This is the backbone of an indoor micro servo. Sizes in mm; x along the case, z up from the servo's foot, origin mid-plan.

Covers of 14×6.2 meet it at z 8.5 and 14.85. Both locate at (−6.2,−2.25), in 0.82 holes, the upper also at (6.2,2.25), in a slot 0.82 wide. Screws of 0.8 pass at (−6.2,2.25) and (6.2,−2.25).

From below, with faces at z 11: a 4.0 motor at (4.45,0.55), nose 1.8×0.4; a 4.8 potentiometer at (−3.65,0), bush 1.9×0.8, 0.8 key to radius 2.8 at −35°. Its 1.2 shaft carries a gear from z 16.85 and loads this part 2 N sideways.

Pins of 0.6 stand at (2.29,−0.19) from z 11.5 and (−0.55,0) from z 10. Each carries two gears. Their wheels, up to 4.6 across, start at z 12.75 and 14.45 on the first pin, 13.6 and 15.35 on the second.

A board's top lies at z 6.6; it is 4.9 wide, from x −6.35 to 2.3. Three 0.7 wires leave at −x, centred on z 5.65, and need gripping. Their notch in the lower cover is 2.2 wide at its floor, z 5.3, and opens upward at 3° a side. Centres: 0.02 zone. Yearly: 300,000.

Every gear centre depends on this piece, so one mould insert should form the motor's pilot, both pin seats and the shaft bearing. I mould it in PA6, cored from both ends, with 0.45 mm walls. At the upper rim they thin to 0.35 mm beside the first pin's upper wheel, and to 0.29 mm between the screw holes and the end faces.

A 0.6 mm deck at z 11 divides it. The motor's nose fits a 1.79 mm hole, which sets its centre; eight crush ribs hold the can and eight more the potentiometer. The pins press into 0.58 mm holes in 1.6 mm bosses, ribbed to the walls.

The 2 N side load goes into a closed 1.23 mm bearing, 1 mm long, at the foot of a ribbed pedestal. The pedestal's top, at z 16.8, is the gear's thrust seat. It is open over 100° to let the neighbouring wheels pass.

Pegs of 0.8 mm locate the covers. A tongue at the −x end reaches down to z 5.85, which is 0.15 mm below the tops of the wires, and grips them. Stand-offs ending at z 6.6 support the board while it is soldered.

CAD program (build123d, mm):

```python
"""Middle case."""

import math
from build123d import *

LENGTH, WIDTH, CORNER_R = 14, 6.2, 0.35
WALL = 0.45
DRAFT = 0.5
SEAM_BREAK = 0.05
LEAD_IN = 0.1
Z_MIDDLE = 8.5
Z_UPPER = 14.85
SLEEVE_INSET = 2.55
POST_X, POST_Y = 6.2, 2.25
POST_R, ROOM_R, FLOOR_R = 0.85, 0.25, 0.15
TOP_SCREW_AT, BOTTOM_SCREW_AT = (-POST_X, POST_Y), (POST_X, -POST_Y)
PEGS_AT = [(-POST_X, -POST_Y), (POST_X, POST_Y)]
PEG_D = 0.8
PEG_H = 0.8
SCREW_HOLE_D = 0.9
MOTOR_AT, MOTOR_D = (LENGTH / 2 - SLEEVE_INSET, WIDTH / 2 - SLEEVE_INSET), 4
MOTOR_NOSE_D = 1.8
PRESS, NOSE_PRESS, MOTOR_PLAY, SEAT_WALL = 0.09, 0.01, 0.04, 0.5  # fits are on the diameter
CRUSH_RIBS, CRUSH_R = 8, 0.3  # ribs in the seats of motor and potentiometer, which take up the press
MESHES = [(0.12, 9, 29), (0.15, 9, 29), (0.15, 9, 29), (0.15, 9, 29), (0.2, 8, 23)]
SHIFT = 0.35
WHEEL_ADDENDUM = 1.2
CENTRES = [module * (pinion + wheel) / 2 for module, pinion, wheel in MESHES]
OUTPUT_AT = (-3.65, 0)
PIN_2_AT = (OUTPUT_AT[0] + CENTRES[4], 0)
MOTOR_TO_PIN_2 = math.dist(MOTOR_AT, PIN_2_AT)
PIN_1_BEARING = math.asin(MOTOR_AT[1] / MOTOR_TO_PIN_2) - math.acos((MOTOR_TO_PIN_2 ** 2 + CENTRES[1] ** 2 - CENTRES[0] ** 2) / (2 * MOTOR_TO_PIN_2 * CENTRES[1]))
PIN_1_AT = (PIN_2_AT[0] + CENTRES[1] * math.cos(PIN_1_BEARING), CENTRES[1] * math.sin(PIN_1_BEARING))
AXES_AT = [MOTOR_AT, PIN_1_AT, PIN_2_AT, PIN_1_AT, PIN_2_AT, OUTPUT_AT]
GEARS = [(12.75, 0.6, 1.65), (13.6, 0.6, 1.7), (14.45, 0.65, 2.25), (15.35, 1.25, 3.7)]
END_PLAY = 0.05
HEAD_ROOM = 0.1
TIP_GAP = 0.2
Z_PINS = (11.5, 10)
PIN_D = 0.6
PIN_BOSS_D = 1.6
PIN_PRESS = 0.02
Z_DECK, DECK_T, RIB_T = 11, 0.6, 0.45
Z_OUTPUT = 16.85
Z_BEARING, BEARING_L = 12.3, 1  # the pedestal's closed lower bearing
PEDESTAL_D, PEDESTAL_BORE, PEDESTAL_GAP = 2.75, 1.7, 100  # its upper part is the thrust seat; the gap, in degrees, clears gears 2 and 4
Z_PEDESTAL = Z_OUTPUT - END_PLAY
PEDESTAL_PLAY = 0.03
POT_D = 4.8
POT_BUSH_D = 1.9
POT_BUSH_H = 0.8
POT_KEY_W, POT_KEY_R, POT_KEY_PLAY, POT_KEY_BEARING = 0.8, 2.8, 0.02, -35
POT_SHAFT_D = 1.2
DECK_HOLES = [(MOTOR_AT, MOTOR_NOSE_D - NOSE_PRESS), (OUTPUT_AT, POT_BUSH_D + LEAD_IN)]
Z_BOARD = 6
BOARD_T = 0.6
LEDGES_X = (-4.2, 0.6)
LEDGE_REACH = 0.45
STANDOFF_W = 0.8
WIRE_D = 0.7
Z_LEAD = Z_BOARD - WIRE_D / 2
NOTCH_W, NOTCH_DRAFT, TONGUE_PLAY, LEAD_SQUEEZE = 2.2, 3, 0.04, 0.15
UP = (Align.CENTER, Align.CENTER, Align.MIN)
DOWN = (Align.CENTER, Align.CENTER, Align.MAX)


def level(z):
    return Plane.XY.offset(z)


def polar(radius, degrees):
    return radius * math.cos(math.radians(degrees)), radius * math.sin(math.radians(degrees))


def lean(height):
    """What the draft takes off a wall over this height."""
    return height * math.tan(math.radians(DRAFT))


def drafted(plan, z_from, z_to, angle=DRAFT, blend=0):
    """The plan, extruded from one level to another, narrowing on the way, with its far edges rounded by blend."""
    with BuildPart() as block:
        extrude(level(z_from) * plan.sketch, z_to - z_from, dir=(0, 0, 1))
        walls = [face for face in block.faces() if abs(face.normal_at().Z) < 0.5]
        draft(walls, Plane((0, 0, z_from), z_dir=(0, 0, z_to - z_from)), angle)
        if blend:
            fillet(block.edges().group_by(Axis.Z)[-1 if z_to > z_from else 0], blend)
    return block.part


def wheel_tip_r(mesh):
    module, _, count = MESHES[mesh]
    return module * (count / 2 + WHEEL_ADDENDUM - SHIFT)


def sector(radius, angle):
    """A sector about +X."""
    with BuildSketch() as outline:
        with BuildLine():
            ThreePointArc(polar(radius, -angle / 2), (radius, 0), polar(radius, angle / 2))
            Polyline(polar(radius, angle / 2), (0, 0), polar(radius, -angle / 2))
        make_face()
    return outline.sketch


def gear_room(wheels):
    """Plan of the gear room: the inner walls, hollowed beside the given wheels, round the four posts."""
    with BuildSketch() as room:
        Rectangle(LENGTH - 2 * WALL, WIDTH - 2 * WALL)
        with GridLocations(2 * POST_X, 2 * POST_Y, 2, 2):
            Circle(POST_R, mode=Mode.SUBTRACT)
        fillet(room.vertices(), ROOM_R)
        for mesh in wheels:
            with Locations(AXES_AT[mesh + 1]):
                Circle(wheel_tip_r(mesh) + TIP_GAP)
    return room


def lead_notch(z_from, play=0):
    """Outline, across the case, of the notch for the lead from this level up to the seam."""
    with BuildSketch() as outline:
        half = [(NOTCH_W - play) / 2 + (z - Z_LEAD + WIRE_D / 2) * math.tan(math.radians(NOTCH_DRAFT)) for z in (z_from, Z_MIDDLE)]
        Polygon((-half[0], z_from), (half[0], z_from), (half[1], Z_MIDDLE), (-half[1], Z_MIDDLE), align=None)
    return outline.sketch


def ribbed_seat(diameter):
    """Cutter for a seat under the deck, whose crush ribs grip a can of this diameter"""
    with BuildPart() as seat:
        with BuildSketch():
            Circle((diameter + MOTOR_PLAY) / 2)
            with PolarLocations((diameter - PRESS) / 2 + CRUSH_R, CRUSH_RIBS, 180 / CRUSH_RIBS):
                Circle(CRUSH_R, mode=Mode.SUBTRACT)
        extrude(amount=Z_DECK - Z_MIDDLE)
    return seat.part


z_floor = Z_DECK + DECK_T
with BuildPart() as case:  # nylon, which fills these thin walls where ABS does not
    with BuildSketch(mode=Mode.PRIVATE) as plan:
        RectangleRounded(LENGTH, WIDTH, CORNER_R + lean(Z_UPPER - Z_MIDDLE))
    add(drafted(plan, Z_MIDDLE, Z_UPPER))
    chamfer(case.edges().group_by(Axis.Z)[-1], SEAM_BREAK)
    # gear room over the deck
    add(drafted(gear_room((2,)), Z_UPPER, z_floor, blend=FLOOR_R), mode=Mode.SUBTRACT)
    # a boss for each pin, ribbed to the side walls and to its neighbour toward the output
    for at, (z_gear, _, _), reach in zip((PIN_1_AT, PIN_2_AT), GEARS, CENTRES[3:]):
        rib_h = z_gear - TIP_GAP - HEAD_ROOM - z_floor
        with Locations((*at, z_floor)):
            Cylinder(PIN_BOSS_D / 2, z_gear - END_PLAY - z_floor, align=UP)
            Box(reach, RIB_T, rib_h, align=(Align.MAX, Align.CENTER, Align.MIN))
        with Locations((at[0], 0, z_floor)):
            Box(RIB_T, WIDTH - WALL, rib_h, align=UP)
    # pedestal, ribbed to three walls: a closed bearing at its foot, and above that a thrust seat that is open toward the wheels
    z_ring = Z_BEARING + BEARING_L
    with Locations((*OUTPUT_AT, z_floor)):
        Cone(PEDESTAL_D / 2 + lean(Z_PEDESTAL - z_floor), PEDESTAL_D / 2, Z_PEDESTAL - z_floor, align=UP)
    with BuildSketch(mode=Mode.PRIVATE) as plan:
        with Locations(OUTPUT_AT):
            Rectangle(RIB_T, WIDTH - WALL)
            Rectangle(OUTPUT_AT[0] + (LENGTH - WALL) / 2, RIB_T, align=(Align.MAX, Align.CENTER))
    add(drafted(plan, z_floor, Z_UPPER - HEAD_ROOM))
    with BuildSketch(mode=Mode.PRIVATE) as plan:
        with Locations(OUTPUT_AT):
            Circle(PEDESTAL_BORE / 2)
            add(sector(CENTRES[4] - PIN_BOSS_D / 2 - HEAD_ROOM, PEDESTAL_GAP))
    add(drafted(plan, Z_PEDESTAL, z_ring), mode=Mode.SUBTRACT)
    with Locations((*OUTPUT_AT, z_ring)):
        Hole((POT_SHAFT_D + PEDESTAL_PLAY) / 2, z_ring - Z_DECK)
    with Locations((*OUTPUT_AT, Z_BEARING)):
        Cone(DECK_HOLES[1][1] / 2, (POT_SHAFT_D + PEDESTAL_PLAY) / 2, Z_BEARING - Z_DECK - POT_BUSH_H - HEAD_ROOM, align=DOWN, mode=Mode.SUBTRACT)
    # under the deck: the seats of motor and potentiometer, and the room between them
    with BuildSketch(mode=Mode.PRIVATE) as bay:
        with Locations((OUTPUT_AT[0], 0)):
            Rectangle(MOTOR_AT[0] - 2 * WALL - OUTPUT_AT[0], WIDTH - 2 * WALL, align=(Align.MIN, Align.CENTER))
            Circle(POT_D / 2 + SEAT_WALL, mode=Mode.SUBTRACT)
        with Locations(MOTOR_AT):
            Circle(MOTOR_D / 2 + SEAT_WALL, mode=Mode.SUBTRACT)
        with Locations(PIN_2_AT):
            Circle(PIN_BOSS_D / 2, mode=Mode.SUBTRACT)
        fillet(bay.vertices(), 2 * ROOM_R)
    add(drafted(bay, Z_MIDDLE, Z_DECK, blend=FLOOR_R), mode=Mode.SUBTRACT)
    for (at, hole_d), seat_d, z_hole in zip(DECK_HOLES, (MOTOR_D, POT_D), (z_floor, Z_DECK + POT_BUSH_H + HEAD_ROOM)):
        with Locations((*at, Z_MIDDLE)):
            add(ribbed_seat(seat_d), mode=Mode.SUBTRACT)
            Cone(seat_d / 2 + LEAD_IN, seat_d / 2 - LEAD_IN, 4 * LEAD_IN, align=UP, mode=Mode.SUBTRACT)
            Cylinder(hole_d / 2, z_hole - Z_MIDDLE, align=UP, mode=Mode.SUBTRACT)
        with Locations((*at, Z_DECK)):
            Cone(hole_d / 2 + LEAD_IN, hole_d / 2, LEAD_IN, align=UP, mode=Mode.SUBTRACT)
    with Locations(Location((*OUTPUT_AT, Z_MIDDLE), POT_KEY_BEARING)):
        Box(POT_KEY_R + WALL, POT_KEY_W + POT_KEY_PLAY, Z_DECK - Z_MIDDLE, align=(Align.MIN, Align.CENTER, Align.MIN), mode=Mode.SUBTRACT)
    # pin seats and screw holes
    for at, (z_gear, _, _), z_pin in zip((PIN_1_AT, PIN_2_AT), GEARS, Z_PINS):
        with Locations((*at, z_gear - END_PLAY)):
            CounterSinkHole((PIN_D - PIN_PRESS) / 2, PIN_D / 2 + LEAD_IN, z_gear - END_PLAY - z_pin, 90)
    with Locations((*TOP_SCREW_AT, Z_UPPER), (*BOTTOM_SCREW_AT, Z_UPPER)):
        Hole(SCREW_HOLE_D / 2)
    # pegs that locate the covers
    with Locations(*[(*at, Z_UPPER) for at in PEGS_AT]):
        Cylinder(PEG_D / 2, PEG_H, align=UP)
    chamfer(case.edges(Select.LAST).group_by(Axis.Z)[-1], 1.5 * LEAD_IN)
    with Locations((*PEGS_AT[0], Z_MIDDLE)):
        Cylinder(PEG_D / 2, PEG_H, align=DOWN)
    chamfer(case.edges().group_by(Axis.Z)[0], 1.5 * LEAD_IN)
    # tongue that closes the notch of the lower case and grips the lead
    extrude(Plane.YZ.offset(TONGUE_PLAY - LENGTH / 2) * lead_notch(Z_LEAD + WIRE_D / 2 - LEAD_SQUEEZE, TONGUE_PLAY), WALL - TONGUE_PLAY)
    # the board lies against a step of the tongue and two stand-offs while it is soldered
    with BuildSketch(level(Z_MIDDLE)):
        with Locations((WALL - LENGTH / 2, 0)):
            Rectangle(WALL, NOTCH_W - WALL / 2, align=(Align.MIN, Align.CENTER))
        with Locations(OUTPUT_AT):
            Circle(POT_D / 2 + LEAD_IN + END_PLAY, mode=Mode.SUBTRACT)
        with Locations((LEDGES_X[1], 0)):
            with GridLocations(0, WIDTH - 2 * (WALL + END_PLAY) - LEDGE_REACH, 1, 2):
                Rectangle(STANDOFF_W, LEDGE_REACH)
    extrude(amount=Z_BOARD + BOARD_T - Z_MIDDLE)
    with Locations((LEDGES_X[1], 0, Z_MIDDLE)):
        with GridLocations(0, WIDTH - 2 * (WALL + END_PLAY) - LEDGE_REACH / 2, 1, 2):
            Box(STANDOFF_W, 1.5 * LEDGE_REACH, Z_DECK - Z_MIDDLE, align=UP)

result = case.part
```
